This is one side of a robot's forearm, on the side where the elbow is driven. Datum: elbow axis, x toward the wrist; all sizes in mm.

- Elbow pulley: spigot 22.96 across, 2.5 long; four M4 threads on a 32 circle at 45°. Torque 3.7 N m rated, 7.5 N m at stall.
- Wrist bearing at x = 152.4: 13 outside, with a flange on the inner side.
- M3 spacers at (76.5, ±17.6).
- Motor at (43.3, 0): its shaft enters the plate; a 13 wide pinion needs clearance; two M3 screws at (48.3, ±14). It must slide ±1.25 along x.
- Magnet, 5 across, at (−49, 0).
- Sensor board on the outer face, M2 screws at (133.7, ±5.2). Its parts face inward: plug 7.7 wide from x = 105 to 119, drawn off toward the elbow; sensor 4.1 wide up to x = 142.5.
- Cover a second motor reaching x = −63.3, ±21.2.
- Thickness: under 3.8. The upper arm's plate lies 6 from this one's inner face, and the heads of the pulley's M4 screws, 2.2 high, turn in between.
- 500 a year.

All the elbow's torque enters here, yet stress is low: round the pulley's holes a 3 mm plate, 44 mm deep, sees about 10 MPa at the 7.5 N m of a stall. So 3 mm 6061-T6 will do, and it takes the 2.5 mm spigot without letting it stand out. The plate is laser-cut, then drilled and reamed in a jig, since the wrist bearing's 12.99 mm seat is a press fit. That seat's lead-in is on the inner face, where the bearing enters.

The outline runs from a tail at x = −64, 46.8 mm deep, which covers the second motor, to an 18.8 mm nose radius round the wrist. The motor's window and screw holes are slots with 2.5 mm of travel, so sliding the motor tensions its belt.

The sensor's window is 15.4 mm wide and starts at x = 95.7, which leaves room to draw the plug off. A 6 mm slot carries on to x = 144.2 for the sensor, leaving 1.7 mm before the bearing seat.

CAD program (CadQuery, mm):

```python
"""Far forearm plate."""

import math
import cadquery as cq

FORE_L = 152.4
GT2_PITCH = 2
FAR_BELT = (296, 60, 16)  # length; wheel, pinion: teeth


def pitch_r(teeth):
    return teeth * GT2_PITCH / (2 * math.pi)


def centres(belt):
    """The distance between the pulleys at which the belt is taut."""
    length, wheel, pinion = belt
    big, small, c = pitch_r(wheel), pitch_r(pinion), length / 2
    for _ in range(30):
        a = math.asin((big - small) / c)
        c = (length - big * (math.pi + 2 * a) - small * (math.pi - 2 * a)) / (2 * math.cos(a))
    return c


def polar(r, angle, about=(0, 0)):
    return about[0] + r * math.cos(math.radians(angle)), about[1] + r * math.sin(math.radians(angle))


def ring_of(r, count, start=0, about=(0, 0)):
    return [polar(r, start + k * 360 / count, about) for k in range(count)]


CLEAR = {2: 2.2, 3: 3.4, 4: 4.5, 5: 5.5, 6: 6.6}  # clearance holes
CLOSE = 3.1  # an M3 in a plate's hole of this size locates the plate
LEAD_IN, PRESS = 0.3, 0.01  # chamfer at a seat; interference of a press fit
SMALL_OUTSIDE = 13  # flanged ball bearing F686ZZ, 6 x 13 x 5
LARGE_MAGNET = (5, 3)
GLUE_GAP = 0.1
PLATE = 3
TRAVEL = 2.5
SMALL_WINDOW = 16.5
TAIL_R = 8
FORE_TAIL, FORE_HALF, WRIST_R = 64, 23.4, 18.8
FORE_STANDOFFS = [(76.5, 17.6), (76.5, -17.6)]
FAR_MOTOR_AT = (FORE_L - centres(FAR_BELT), 0)
FAR_POSTS = [(5, -14), (5, 14)]  # clear of the elbow belt
OUTPUT_SCREWS = ring_of(16, 4, 45)
OUTPUT_SPIGOT_D = 23
BOARD_W = 15.4
BOARD_SCREWS = [(0, 5.2), (0, -5.2)]
HALL_X = 7.2
WINDOW_X, HALL_SLOT_W, HALL_SLOT_END = (-32, -3.2), 6, 10.5
FAR_WINDOW_END = -38  # room to draw the plug off
WRIST_SENSOR_R = 11.5
ELBOW_SENSOR_R = 49
WRIST_SENSOR = (FORE_L - WRIST_SENSOR_R - HALL_X, 0)
ELBOW_MAGNET = (-ELBOW_SENSOR_R, 0)


def shifted(points, by):
    return [(x + by[0], y + by[1]) for x, y in points]


MAGNET_HOLE = LARGE_MAGNET[0] + GLUE_GAP
SMALL_SEAT = SMALL_OUTSIDE - PRESS


def tangent(point, centre, r, side):
    """Where a line from the point touches the circle."""
    away = math.degrees(math.atan2(point[1] - centre[1], point[0] - centre[0]))
    return polar(r, away + side * math.degrees(math.acos(r / math.dist(point, centre))), centre)


def sensor_window(at, end=FAR_WINDOW_END):
    board, hall = BOARD_W / 2, HALL_SLOT_W / 2
    return (
        cq.Workplane("XY", origin=(*at, 0))
        .polyline([
            (end, -board),
            (WINDOW_X[1], -board),
            (WINDOW_X[1], -hall),
            (HALL_SLOT_END, -hall),
            (HALL_SLOT_END, hall),
            (WINDOW_X[1], hall),
            (WINDOW_X[1], board),
            (end, board),
        ])
        .close()
        .extrude(PLATE)
        .edges("|Z")
        .fillet(1)
    )


def fore_blank():
    """A square tail, a taper and a round nose."""
    x, y = tangent((-FORE_TAIL, FORE_HALF), (FORE_L, 0), WRIST_R, -1)
    return (
        cq.Workplane("XY")
        .moveTo(x, y)
        .lineTo(-FORE_TAIL, FORE_HALF)
        .lineTo(-FORE_TAIL, -FORE_HALF)
        .lineTo(x, -y)
        .threePointArc((FORE_L + WRIST_R, 0), (x, y))
        .close()
        .extrude(PLATE)
        .edges("|Z and <X")
        .fillet(TAIL_R)
    )


# the bearing seats have a lead-in on the face that the bearings come from
result = (
    fore_blank()
    .cut(sensor_window(WRIST_SENSOR))
    .faces(">Z")
    .workplane(origin=(0, 0, 0))
    .pushPoints([FAR_MOTOR_AT])
    .slot2D(TRAVEL + SMALL_WINDOW, SMALL_WINDOW)
    .cutBlind(-PLATE)
    .pushPoints(shifted(FAR_POSTS, FAR_MOTOR_AT))
    .slot2D(TRAVEL + CLEAR[3], CLEAR[3])
    .cutBlind(-PLATE)
    .pushPoints(FORE_STANDOFFS)
    .hole(CLOSE)
    .pushPoints(OUTPUT_SCREWS)
    .hole(CLEAR[4])
    .pushPoints([ELBOW_MAGNET])
    .hole(MAGNET_HOLE)
    .pushPoints(shifted(BOARD_SCREWS, WRIST_SENSOR))
    .hole(2)
    .pushPoints([(0, 0)])
    .cskHole(OUTPUT_SPIGOT_D, OUTPUT_SPIGOT_D + 2 * LEAD_IN, 90)
    .pushPoints([(FORE_L, 0)])
    .cskHole(SMALL_SEAT, SMALL_SEAT + 2 * LEAD_IN, 90)
)
```
